Four process gases, among them SF6 and C4F8, come together and leave through one tube toward a plasma source. The gases alternate every few seconds, so pockets that hold the last gas are unwelcome.

Lengths count from the outlet end, heights from the mounting panel:
- Outlet: a 6.35 mm tube with a 4.55 mm bore, butt welded, axis at 12.7 mm.
- Inlets: four weld stubs, 9 mm outside and 4.6 mm bore, at 25 (SF6), 105 (C4F8), 185 (oxygen) and 265 mm (argon), height 12.7, their weld faces 12 mm to one side of the outlet's axis.
- Purge: a valve with a 9 mm tube, welded on top at 225 mm, height 25.
- Panel: aluminium, 8 mm thick, reached from behind.
- Up to 2 bar, and high vacuum; helium leak tight.
- High purity, dry gas. 40 a year.

Tees and tube would need a weld at every joint. A solid bar needs welds only where parts meet it, so I mill a block 24 x 25 x 300 mm from 316L, which these gases don't attack when dry and which welds to the stubs.

One gallery of 4.6 mm is gun drilled from the outlet end, at the height of the inlets. It stops at 269 mm, only 4 mm past the last inlet's axis, so the blind end itself traps hardly any gas. But while SF6 flows alone, the 244 mm of gallery behind its inlet, 4.1 cm³, keep the last gas. A trickle of argon from the far inlet must therefore run as long as the gases alternate, to sweep the gallery. Four 4 mm branches enter from the side and a 3.5 mm one from the top for the purge. No drilled end has to be plugged.

Two M4 threads from below, 65 and 285 mm from the outlet, hold it to the panel. They are 5.9 mm deep and leave at least 4.5 mm of steel under the gallery. Before welding, the block is electropolished with wire cathodes in the gallery and branches and the electrolyte pumped through, which smooths the bores that the gas wets; a plain bath would hardly reach into them.

The model, in build123d:

```python
"""Gas manifold. The outlet end is at y = 175, and the brief's lengths run from there toward -y; z = 0 lies on the panel."""

from typing import NamedTuple
from build123d import *

CUT = Mode.SUBTRACT
HERE = (Location(),)
WAY = {"+x": (1, 0, 0), "-x": (-1, 0, 0), "+y": (0, 1, 0), "-y": (0, -1, 0), "+z": (0, 0, 1), "-z": (0, 0, -1)}
ACROSS = {"+x": "+y", "-x": "-y", "+y": "-x", "-y": "+x", "+z": "+x", "-z": "+x"}


def point(along, spot, level):
    u, v = spot
    return {"x": (level, u, v), "y": (u, level, v), "z": (u, v, level)}[along[-1]]


def facing(at, way, turn=0):
    """A frame whose z looks along way; its y is up where way is level."""
    return Location(Plane(at, WAY[ACROSS[way]], WAY[way])) * Rot(0, 0, turn)


def grid(us, vs):
    return [(u, v) for u in us for v in vs]


def middle(pair):
    return (pair[0] + pair[1]) / 2


def extent(pair):
    return pair[1] - pair[0]


class Screws(NamedTuple):
    """Like screws that go in along way; their heads bear at level, and they pass grip before the thread takes them."""

    kind: str
    d: float
    length: float
    grip: float
    way: str
    level: float
    spots: list
    sink: float = 0
    frames: tuple = HERE
    stuff: str = "Stainless"

    @property
    def name(self):
        return f"{self.stuff} {HEADS[self.kind]} screw M{self.d}x{self.length}"

    def seats(self, frames=None):
        back = {"+": "-", "-": "+"}[self.way[0]] + self.way[1]
        return [frame * facing(point(self.way, spot, self.level), back) for frame in frames or self.frames for spot in self.spots]


CAP, BUTTON, HEX = "ISO4762", "ISO7380", "ISO4017"
HEADS = {CAP: "cap", BUTTON: "button", HEX: "hexagon"}
PITCH = {3: 0.5, 4: 0.7, 5: 0.8, 6: 1, 8: 1.25, 10: 1.5, 12: 1.75, 16: 2, 20: 2.5}
SHEET = 2
GAS_PANEL_Z, GAS_AXIS = (SHEET, 10), 12.7
GAS_LINES = (150, 70, -10, -90)
GASKET_T = 0.7
MFC_X = -42
MFC_L = 124
GAS_VALVE_L = 71 + 2 * GASKET_T
GLAND_L = 27
MANIFOLD_X, MANIFOLD_Y = MFC_X + MFC_L / 2 + GAS_VALVE_L + GLAND_L + 12, (-125, 175)
GAS_BORE = 4.6
PURGE_Y = -50
MANIFOLD_SCREW = Screws(BUTTON, 4, 8, 3.5, "+z", GAS_PANEL_Z[1] - 3.5, grid([MANIFOLD_X], (-110, 110)), 4.5)


def span(size):
    return sorted(size) if isinstance(size, (tuple, list)) else (-size, size)


def across(along, reach):
    return Plane(point(along, (0, 0), span(reach)[0]), WAY["+y" if along == "x" else "+x"], WAY["-y" if along == "y" else "+" + along])


def pull(sketch, along, reach, mode):
    extrude(sketch, extent(span(reach)), dir=WAY["+" + along], mode=mode)


def block(x, y, z, r=0, along="z", mode=Mode.ADD):
    """An extruded rectangle, with corners of r."""
    u, v, reach = {"x": (y, z, x), "y": (x, z, y), "z": (x, y, z)}[along]
    pads(along, [(middle(span(u)), middle(span(v)))], (extent(span(u)) / 2, extent(span(v)) / 2), reach, r, mode)


def pads(along, spots, half, reach, r=0, mode=Mode.ADD):
    with BuildSketch(across(along, reach)) as outline:
        with Locations(*spots):
            RectangleRounded(2 * half[0], 2 * half[1], r) if r else Rectangle(2 * half[0], 2 * half[1])
    pull(outline.sketch, along, reach, mode)


def rods(along, spots, d, reach, mode=Mode.ADD):
    with BuildSketch(across(along, reach)) as outline:
        with Locations(*spots):
            Circle(d / 2)
    pull(outline.sketch, along, reach, mode)


def holes(along, spots, d, reach):
    rods(along, spots, d, reach, CUT)


def drilled(frames, d, z):
    with Locations(*[frame * Pos(0, 0, middle(z)) for frame in frames]):
        Cylinder(d / 2, extent(z), mode=CUT)


def tap(screws, frames=None, further=0):
    drilled(screws.seats(frames), screws.d, (-screws.length - 2 * PITCH[screws.d] - further, 0.1 - screws.grip))


with BuildPart() as manifold:
    block(12, MANIFOLD_Y, (0, 25))
    holes("y", [(0, GAS_AXIS)], GAS_BORE, (GAS_LINES[-1] - 4, MANIFOLD_Y[1]))
    holes("x", grid(GAS_LINES, [GAS_AXIS]), 4, (-12, 0))
    holes("z", [(0, PURGE_Y)], 3.5, (GAS_AXIS, 25))
    tap(MANIFOLD_SCREW, [Pos(-MANIFOLD_X, 0, -GAS_PANEL_Z[1])])

result = manifold.part
```
